Design the lower shell of a toy centipede's head. Datum: the floor under the drive axle; x forward, z up, mm.

The upper shell meets it on a plane through z 9 at x -25, climbing 10 degrees forward. That shell has bosses for 1.7 x 6 screws at (14, 0) and (-15, ±10.7), and 1.4 leg pegs at (-22.6, ±10.9). The front boss ends at z 15.2, the rear ones at z 10.1; each peg carries a leg's eye, 1.5 thick and centred at z 9. The drive's bearings, 4.4 across, lie at z 10, y ±7.2 to ±11.7; its foot stands at z 3.9. Wheels 20.3 x 4 turn at y ±12.5. A cell, 19 x 14 x 4, lies on 1 mm tape at x -16.5.

Centred on the seam are 3 mm eye lamps at (12.8, ±6.2), turned out 48 degrees, 3.8 mm fang spigots at (11.2, ±17.4) and 3.8 mm leg roots at x -25. The neck swings 15 degrees to each side about x -35.5; its nose reaches into this shell, to x -29 when it stands straight.

Expect falls of a 96 g toy; 100,000 a year.

Lamps, spigots and leg roots are all centred on the seam, so I part the mould there. They then lie in open half-seats that need no slides. ABS with 1.2 mm walls is tough enough for falls, and 100,000 a year pays for an injection mould.

The wheel openings are 21.4 x 5.4, about 0.5 mm clear of the tyre at each end. Where their front corners run out through the rising chin, the wall ends in a small arch, not a feather edge. Two saddles, 4.55 wide with flared mouths, take the bearings, and the inner floor at z 3.9 carries the drive's foot.

Low ribs up to z 6.4 fence the cell with 0.3 mm of play. Posts with sockets take the leg pegs and squeeze the legs' eyes. The screws sit in 3.4 mm recesses, 2.2 mm below the upper bosses, out of sight from the side.

CAD program (build123d, mm):

```python
"""Head bottom."""

import functools
import math
from build123d import *

WALL = 1.2
DRAFT = 1
SEAM = 9  # height of the seam at the leg roots; it climbs forward from there
LEDGE, BEAD = 1.4, 0.65  # the flank turns in by the one, and the plate's edge stands on it by the other
CLEAR_D = 1.9
RECESS_D = 3.4
RECESS_BOSS_D = 5.3
SCREW_GRIP = 2.2  # from the screw's seat to the boss that it bites in
PIVOT_GAP = 4.5  # from a shell's rear edge to the next post
EDGE_R = 115  # rear edges are arcs in plan
STRAP_T = 1.5
STRAP_SQUEEZE = 0.15
PEG_D = 1.4
PEG_POST_D = 3.5
SOCKET_FLOOR = 5.4
HEAD_PITCH, HEAD_RISE, HEAD_FLOOR, HEAD_NOSE = 35.5, 10, 2.7, 19.5
HEAD_LEG_X = -25  # the seam has the body's height here
HEAD = [(-26, 13.6, 22.6, 4.6), (-23, 16.3, 25.4, 2.9), (-19, 18.6, 27.1, 1.9), (-13, 20.4, 28.1, 1.4), (-7, 20.9, 28.3, 1.3), (-1, 20.3, 27.8, 1.4), (5, 18.6, 26.5, 2), (10, 15.7, 24.9, 4), (14, 11.8, 23.4, 8), (17.3, 8.2, 22.3, 11.4), (20.5, 4.4, 21.2, 14.4)]  # x, half width, top, bottom
COLLAR = [(-32, 15.3, 14.6, 7.4, 5.95), (-29.5, 15.6, 14.8, 7, 5.9), (-27, 15.7, 15.3, 6.8, 5.8), (-24.5, 15.4, 15.6, 7.2, 5.7), (-22, 14.6, 15.4, 8, 5.4)]  # x, half width, then from z 9: height of the crown, height of the side ridge, depth of the belly
ARM = [(-11, 16.4, 2.6, 3), (-7, 17.2, 4, 4.8), (-2.5, 17.6, 4.5, 5.4), (2, 17.8, 4.5, 5), (6.5, 17.6, 4, 4.3), (12, 17.4, 3.1, 3.1)]  # x, y, half width, half height
KNUCKLE = (-3.2, 17.4, 3.2, 5.3, 6.9)  # x, y and the three half axes
CHIN_RIDGES = [[(6.5, 2.6), (11, 3.3), (16, 3.7)], [(6, 5.6), (9.5, 6.6), (13.2, 7.2)]]
RIDGE_W = 1.6
RIDGE_H = 0.4
HEAD_ROOM_LIFT = [0, 0, 0.4, 0.55, 0.9, 1, 0.8, 0.6, 0.4, 0.2, 0]  # the inside rises under the plates
HEAD_SCREWS = [(14, 0), (-15, 10.7), (-15, -10.7)]
FANG_X, FANG_Y = 11.2, 17.4
SPIGOT_D = 3.8
SPIGOT_ROOT = 1.5
EYE_AT, EYE_ANGLE, EYE_LAMP_D = (12.8, 6.2), 48, 3  # the lamp's flange, and its turn from straight ahead
ANTENNA_Z = 18.7
ANTENNA = [(16, 2.7, ANTENNA_Z, 1.8), (18, 3.9, ANTENNA_Z, 1.8), (20, 5.1, ANTENNA_Z, 1.8), (24, 7.2, 19.2, 1.85), (28, 9.5, 20.3, 1.85), (31.9, 12.2, 21.8, 1.8), (35.4, 15.4, 23.8, 1.7), (38.2, 19, 26.2, 1.6), (40.1, 22.9, 29, 1.45), (41.1, 26.6, 32, 1.3), (41.3, 29.7, 35, 1)]
HEAD_LEG = [(HEAD_LEG_X, 12.9, SEAM, 1.9), (HEAD_LEG_X, 14.6, SEAM, 1.9), (HEAD_LEG_X, 16.4, SEAM, 1.9), (-24.1, 19.2, 8.9, 1.85), (-21.8, 22, 8.6, 1.75), (-18.4, 24.3, 8, 1.6), (-14.5, 25.7, 7.2, 1.4), (-10.8, 26.2, 6.4, 1.1), (-8, 26.2, 5.8, 0.7)]
HEAD_LEG_PEG = (-22.6, 10.9)
WHEEL_SLOT = (21.4, 5.4, 1.8)  # length, width and corner: room for the tyre as it stands stretched on its hub
ARCH_AT, ARCH_D, ARCH_RUN = (8.8, 13.2), 3.8, 2.4  # where a slot's front corner runs out through the chin, the wall ends in an arch with a land
WHEEL_D = 20
TRACK = 25
AXLE_Z = WHEEL_D / 2
CASE_IN = 6.2
CASE_WALL = 1
BEARING_D = 4.4
SADDLE_Y = CASE_IN + CASE_WALL + 0.15
CELL = (19, 14, 4)
CELL_X = -16.5
CELL_PLAY, CELL_GUIDE_X, CELL_FENCE_Z = 0.3, (-10.5, -19.8), 6.4  # low ribs fence it in
LEAN = math.tan(math.radians(DRAFT))
HEAD_SEAM = Plane((HEAD_LEG_X, 0, SEAM)).rotated((0, -HEAD_RISE, 0))


def head_seam(x):
    return SEAM + (x - HEAD_LEG_X) * math.tan(math.radians(HEAD_RISE))


def both_sides(x, y):
    return [(x, y), (x, -y)]


def stud(at, d, z0, z1, lean=LEAN / 2):
    """A round boss or core pin, d across at z0 and growing with its draft toward z1."""
    h, plane = abs(z1 - z0), Plane((*at, z0), x_dir=(1, 0, 0), z_dir=(0, 0, z1 - z0))
    return Solid.make_cone(d / 2, d / 2 + lean * h, h, plane) if lean else Solid.make_cylinder(d / 2, h, plane)


def rib(at, length, width, z0, z1, lean=LEAN / 2):
    """A rib or pocket, length x width at z0 and growing with its draft toward z1."""
    h, way = abs(z1 - z0), math.copysign(1, z1 - z0)
    corner = Plane((at[0] - length / 2, at[1] + way * width / 2, z0), x_dir=(1, 0, 0), z_dir=(0, -way, 0))
    return Solid.make_wedge(length, h, width, -lean * h, -lean * h, length + lean * h, width + lean * h, corner)


def arched_bar(a, b, d, foot):
    """A round of diameter d along the level line from a to b, with drafted sides that run up or down to the height foot."""
    a, b, r = Vector(a), Vector(b), d / 2
    way, drop = (b - a).normalized(), a.Z - foot
    spread, crown = r + 0.02 * abs(drop), math.copysign(r, drop)
    sides = Wire.make_polygon([(-r, 0), (-spread, -drop), (spread, -drop), (r, 0)], close=False)
    section = Face(Wire([Edge.make_three_point_arc((r, 0), (0, crown), (-r, 0)), *sides.edges()]))
    return Solid.extrude(Plane(a, x_dir=Vector(0, 0, 1).cross(way), z_dir=way) * section, b - a)


def mirrored(points):
    return [(x, -y, *rest) for x, y, *rest in reversed(points)]


def top_section(row, inset, below=0.0):
    """Across a top shell: flank, side ridge and arched plate. With an inset, the plain face under them."""
    x, w, h, ridge, _ = row
    foot = 0.5 + inset + below
    at = lambda points: [(x, y, SEAM + z) for y, z in points]
    flank = [(w - inset + 0.03 * foot, -foot), (w - inset - 0.02 * ridge, 0.6 * ridge - 0.5 * inset), (w - inset - 0.25, ridge - 0.2 - inset), (w - LEDGE - 0.7 * inset, ridge - 0.75 * inset)]
    (a, z), curves = flank[-1], [at(flank)]
    if not inset:
        bead = (a - 0.04, z + BEAD)
        a = bead[0] - 0.5
        z = (bead[1] + h * 0.5 / (0.3375 * a)) / (1 + 0.5 / (0.3375 * a))
        curves.append(at([flank[-1], bead, (a, z)]))
    rise = (h - inset - z) * 4 / 3
    curves += [at([(a, z), (0.55 * a, z + rise), (-0.55 * a, z + rise), (-a, z)]), *map(mirrored, curves[::-1])]
    return Wire([*(Edge.make_bezier(*c) for c in curves), Edge.make_line(curves[-1][-1], curves[0][0])])


def belly_section(row, inset, above=0.0):
    """Across a belly shell: two round bilges and a slightly cambered floor."""
    x, w, _, _, depth = row
    head, low, flat = 0.5 + inset + above, SEAM - depth + inset + 0.3, w - 5.2
    bilge = [(x, w - inset + 0.03 * head, SEAM + head), (x, w - inset - 0.1, SEAM - 0.55 * (depth - inset)), (x, w - inset - 1.1, low + 0.6 * (4.1 - inset) / flat), (x, flat, low)]
    curves = [bilge, [bilge[-1], (x, 0, low - 0.6), (x, -flat, low)], mirrored(bilge)]
    return Wire([*(Edge.make_bezier(*c) for c in curves), Edge.make_line(curves[-1][-1], bilge[0])])


def arch(x, y, w, seam, crown, fullness, past):
    """Half a superellipse about y, from the seam to the crown above or below it; its feet run past the seam."""
    h, way = crown - seam, math.copysign(1, crown - seam)
    half = [(w + 0.04 * past, -way * past)]
    for turn in (14, 32, 50, 70):
        c, s = math.cos(math.radians(turn)), math.sin(math.radians(turn))
        r = (c ** fullness + s ** fullness) ** (-1 / fullness)
        half.append(((w - 0.04 * abs(h) * r * s) * r * c, h * r * s))
    points = [Vector(x, y + u, seam + v) for u, v in [*half, (0, h), *((-u, v) for u, v in half[::-1])]]
    first, last = points[1] - points[0], points[-1] - points[-2]
    ways = [Vector(0, -0.04, way) * first.length, Vector(0, -0.04, -way) * last.length]
    return Wire([Edge.make_spline(points, ways, parameters=list(range(len(points))), scale=False), Edge.make_line(points[-1], points[0])])


def drafted(outline, z, height):
    """A plan outline drawn up or down from z, narrowing with the draft."""
    prism = Solid.extrude_taper(Face(outline), Vector(0, 0, abs(height)), DRAFT)
    return (prism if height > 0 else prism.mirror(Plane.XY)).moved(Pos(0, 0, z))


def rear_arc(pitch, reach):
    x = PIVOT_GAP - pitch
    corner = x + EDGE_R - math.sqrt(EDGE_R ** 2 - reach ** 2)
    return (corner, -reach), (x, 0), (corner, reach)


def to_seam(body, side, inset=0.0):
    """A loft of the head, cut off square at the seam; what lies inside the skin reaches a little past it."""
    return body.split(HEAD_SEAM.offset(-0.5 * side * (inset > 0)), Keep.TOP if side > 0 else Keep.BOTTOM)


@functools.cache
def head_body(side, grow=0.0):
    """The head's main form above (1) or below (-1) its seam, grown or shrunk all round."""
    rows = []
    for k, (x, w, top, bottom) in enumerate(HEAD):
        a, b = HEAD[max(k - 1, 0)], HEAD[min(k + 1, len(HEAD) - 1)]
        along = lambda i: grow * math.hypot(1, (b[i] - a[i]) / (b[0] - a[0]))
        crown = top + along(2) + HEAD_ROOM_LIFT[k] * (grow < 0) if side > 0 else bottom - along(3)
        rows.append(arch(x, 0, w + along(1), head_seam(x), crown, 2.6 + min(0, grow) / 10 if side > 0 else 3, 1.2))
    return to_seam(Solid.make_loft(rows), side, -grow)


@functools.cache
def collar(side, inset=0.0):
    section = top_section if side > 0 else belly_section
    rows = [*COLLAR[:-1], (COLLAR[-1][0] + inset, *COLLAR[-1][1:])]
    return to_seam(Solid.make_loft([section(row, inset, 1.6) for row in rows]), side, inset)


def arm(side, hand, inset=0.0):
    """The limb that carries a fang."""
    rows = ARM if not inset else [*ARM[:-1], (ARM[-1][0] - 2.4, ARM[-1][1] + 0.15, ARM[-1][2] + 0.3, ARM[-1][3] + 0.4)]
    return to_seam(Solid.make_loft([arch(x, hand * y, w - inset, head_seam(x), head_seam(x) + side * (h - inset), 2.1, 0.9) for x, y, w, h in rows]), side, inset)


def knuckle(side, hand):
    x, y, a, b, c = KNUCKLE
    rows = [(x + a * f, math.sqrt(1 - 0.6 * f * f)) for f in (-1, -0.6, 0, 0.6, 1)]
    return to_seam(Solid.make_loft([arch(u, hand * y, b * k, head_seam(u), head_seam(u) + side * c * k, 2.2, 0.9) for u, k in rows]), side)


def streak(points, width, z0, z1):
    """A drafted wall along an arc, which widens upward: creases of the crown and ridges of the chin are cut from it."""
    arc = Edge.make_three_point_arc(*points)
    outline = lambda w, z: SlotArc(arc, w, mode=Mode.PRIVATE).wire().moved(Pos(0, 0, z))
    return Solid.make_loft([outline(width - 0.3, z0), outline(width + 0.3, z1)], ruled=True)


@functools.cache
def head_plan(side):
    """What trims the head's halves: the collar's edge, the nose, the ends of the arms and the flat underside."""
    reach, rear = 25, rear_arc(HEAD_PITCH, 25)
    z = SEAM - 2 if side > 0 else 18
    lead = lambda x: LEAN * abs(head_seam(x) - z)
    front = [(FANG_X + lead(FANG_X), reach), (FANG_X + lead(FANG_X), 14.2), (HEAD_NOSE - 1, 14.2), (HEAD_NOSE - 1 + lead(HEAD_NOSE), 7.5)]
    left = [*front[::-1], rear[2]]
    lines = lambda run: [Edge.make_line(a, b) for a, b in zip(run, run[1:])]
    nose = Edge.make_three_point_arc(mirrored(left)[-1], (HEAD_NOSE + lead(HEAD_NOSE), 0), left[0])
    outline = Wire([Edge.make_three_point_arc(*rear[::-1]), *lines(mirrored(left)), nose, *lines(left)])
    return drafted(outline, z, 27 if side > 0 else HEAD_FLOOR - z)


@functools.cache
def head_room(side, inset):
    """What lies that far inside the head's skin."""
    with BuildPart() as room:
        add(head_body(side, -inset))
        split(bisect_by=Plane((HEAD_NOSE - inset - 0.4, 0, head_seam(HEAD_NOSE)), z_dir=(-1, 0, -2 * LEAN * side)))
        add([collar(side, inset), arm(side, 1, inset), arm(side, -1, inset)])
        if side < 0:
            split(bisect_by=Plane.XY.offset(HEAD_FLOOR + inset))
    return room.part.solid()


def other_side(path):
    return [(x, -y, z, r) for x, y, z, r in path]


def notch(path, d, foot, inward=0.0):
    """The arch in a top shell that a limb's root passes through."""
    a, b = Vector(*path[0][:3]), Vector(*path[2][:3])
    way = (b - a).normalized()
    return arched_bar(a - way * inward, b + way * 2, d, foot)


ROOF = 34  # the upper shell's ribs are drawn up to this height; the lower one's run down to z 0


def recess(at, seat):
    """The well in which a screw sits."""
    return stud(at, RECESS_D, seat, 0)


def peg_socket(at, z):
    """The post that a leg peg ends in, and its hole: it helps to place the lower shell and squeezes the leg's eye."""
    return stud(at, PEG_POST_D, z - STRAP_T / 2 + STRAP_SQUEEZE, 0), stud(at, PEG_D + 0.05, SOCKET_FLOOR, z)


def past_seam(parts, seam, side):
    """What stands out past the rim of the shell on that side."""
    ends = [part.split(seam, Keep.BOTTOM if side > 0 else Keep.TOP) for part in parts]
    return [solid for end in ends if end for solid in ShapeList(end if isinstance(end, list) else [end]).solids()]


def slots(places, length, width, radius, height):
    with BuildPart() as slot:
        with BuildSketch():
            with Locations(*places):
                RectangleRounded(length, width, radius)
        extrude(amount=height, taper=DRAFT / 2)
    return slot.solids()


def on_seam(x, y, turn=0):
    """A frame on the head's seam whose z points forward along it, or is turned outward."""
    return Location((x, y, head_seam(x)), (0, -HEAD_RISE, 0)) * Rot(0, 0, turn) * Rot(0, 90, 0)


def eye_place(hand):
    return on_seam(EYE_AT[0], hand * EYE_AT[1], hand * EYE_ANGLE)


def fang_place(hand):
    """Just clear of an arm's end, with z forward and y outward."""
    return Plane((FANG_X + 0.1, hand * FANG_Y, head_seam(FANG_X)), x_dir=(0, 0, -hand), z_dir=(1, 0, 0)).location


def eye_ribs(side):
    """The ribs that cradle the eye lamps and stop their flanges."""
    cradle = rib((3.25, 0), 3.9, 1.1, head_seam(EYE_AT[0]) - 2.5 * side, ROOF * (side > 0))
    return [cradle.moved(Location((EYE_AT[0], hand * EYE_AT[1], 0), hand * EYE_ANGLE)) for hand in (1, -1)]


def head_notches(side):
    """Seats along the seam for the eye lamps, the head's legs, the antennae and the spigots' roots."""
    seats = [Solid.make_cylinder((EYE_LAMP_D + 0.1) / 2, 7).moved(eye_place(hand) * Rot(0, 0, 90 * (1 - side))) for hand in (1, -1)]
    seats += [Solid.make_cylinder(HEAD_LEG[0][3], 6, Plane((HEAD_LEG_X, hand * (HEAD_LEG[0][1] - 0.1), SEAM), x_dir=(0, 0, -side), z_dir=(0, hand, 0))) for hand in (1, -1)]
    if side > 0:
        seats += [notch(path, 2 * ANTENNA[0][3], 15) for path in (ANTENNA, other_side(ANTENNA))]
    else:
        seats += [stud((0, 0), SPIGOT_D + 0.2, -SPIGOT_ROOT - 0.6, 0.5, 0).moved(fang_place(hand) * Rot(0, 0, 90 * (1 + hand))) for hand in (1, -1)]
    return seats


def head_joints():
    return [(at, round(head_seam(at[0]) - 0.7, 1)) for at in HEAD_SCREWS]


def head_openings():
    arches = [arched_bar((x, y, AXLE_Z), (x + ARCH_RUN, y + math.copysign(ARCH_RUN, y), AXLE_Z), ARCH_D, 0) for x, y in both_sides(*ARCH_AT)]
    return [*(recess(at, z - SCREW_GRIP) for at, z in head_joints()), *slots(both_sides(0, TRACK / 2 - 0.1), *WHEEL_SLOT, head_seam(WHEEL_D / 2) + 1), *arches]


def cell_fence():
    """Ribs that place the cell: one behind it, two ahead and two on each side"""
    length, width = (size / 2 + CELL_PLAY + WALL / 2 for size in CELL[:2])
    ends = [rib(at, WALL, 3, CELL_FENCE_Z, 0) for at in [(CELL_X - length, 0), *both_sides(CELL_X + length, 4)]]
    return [*ends, *(rib(at, 2, WALL, CELL_FENCE_Z, 0) for x in CELL_GUIDE_X for at in both_sides(x, width))]


posts, peg_holes = zip(*(peg_socket(at, SEAM) for at in both_sides(*HEAD_LEG_PEG)))
inside = [*(stud(at, RECESS_BOSS_D, z, 0) for at, z in head_joints()), *posts, *cell_fence()]
inside += [rib(at, 7, 1.2, AXLE_Z + 1, 0) for at in both_sides(0, SADDLE_Y + 0.65)]  # saddles for the gearbox's bearings
holes = [*(stud(at, CLEAR_D, z + 0.4, 0, 0) for at, z in head_joints()), *peg_holes]
holes.append(arched_bar((0, -SADDLE_Y - 2, AXLE_Z), (0, SADDLE_Y + 2, AXLE_Z), BEARING_D + 0.15, AXLE_Z + 2))
holes.append(rib((0, 0), BEARING_D, 2 * SADDLE_Y + 4, AXLE_Z + 0.2, AXLE_Z + 1.1, 0.6))
ridges = [streak(points, RIDGE_W, 0, 15) & head_body(-1, RIDGE_H) for points in (*CHIN_RIDGES, *map(mirrored, CHIN_RIDGES))]
with BuildPart() as shell:
    add(head_body(-1))
    add(ridges)
    add(collar(-1))
    add([arm(-1, 1), arm(-1, -1)])
    add([knuckle(-1, 1), knuckle(-1, -1)])
    add(head_plan(-1), mode=Mode.INTERSECT)
    add(head_room(-1, WALL).cut(*inside, *eye_ribs(-1)), mode=Mode.SUBTRACT)
    add(past_seam(inside, HEAD_SEAM, -1))
    add([*head_notches(-1), *head_openings(), *holes], mode=Mode.SUBTRACT)

result = shell.part
```
